Along the free edge of a slope mower's front flap runs a soft edge that gives way to stems and stumps but slows stones. The flap's last leg is 3 mm sheet, 1,178 mm wide and 60 mm from fold to edge. Seven M8 × 25 bolts stand 36 mm from the fold, 185 mm apart and centred, and a steel strip 28 mm wide and 3 mm thick clamps the edge from outside. Behind the edge, on the same flap, a row of steel plates hangs from a rod 80 mm past the sheet. The plates' curled tops lie 18 mm behind the plane of the sheet's outer face, and the rod's three hangers 10 mm. The soft edge should reach at least 80 mm past the sheet, and meets sun, wet grass and now and then oil. 150 a year.

This wants something that bends and returns, so it is a flat strip of rubber. NBR stands oil from a leaking hose; sun will age it in time, but seven bolts make it easy to change.

At 8 mm it is thick enough to keep its shape when it stands out 100 mm past the sheet, and still bends aside for stems. It can't fold over a stump: pushed back by 10 to 18 mm, it lies against the hangers and the curled plates, and steel takes the push. So the operator has to raise the flap over any stump that reaches it. With the flap up, nothing in front of the rotor slows the stones, so everyone must be out of their reach first. With strip and sheet it makes 14 mm, so an M8 × 25 bolt has room for its nut.

The strip is 144 mm deep and starts 16 mm from the fold, to lie flat clear of the bend. At 1,174 mm it ends 2 mm inside the flap on each side. Seven 9 mm holes match the bolts. Outline and holes are die-cut from sheet in one stroke, with no mould.

The model, in CadQuery:

```python
"""Flap lip."""

import cadquery as cq

FLAP_Y = 589
LIP_T, LIP_BOLTS_Y = 8, [185 * k for k in range(-3, 4)]

LIP_BOLTS = [(36, y) for y in LIP_BOLTS_Y]
start = 16
end = 160
t = LIP_T

band = (
    cq.Workplane("XY")
    .center((start + end) / 2, 0)
    .rect(end - start, 2 * (FLAP_Y - 2))
    .extrude(t)
    .edges("|Z")
    .fillet(3)
)
holes = cq.Workplane("XY").pushPoints(LIP_BOLTS).circle(9 / 2).extrude(t)

result = band.cut(holes)
```
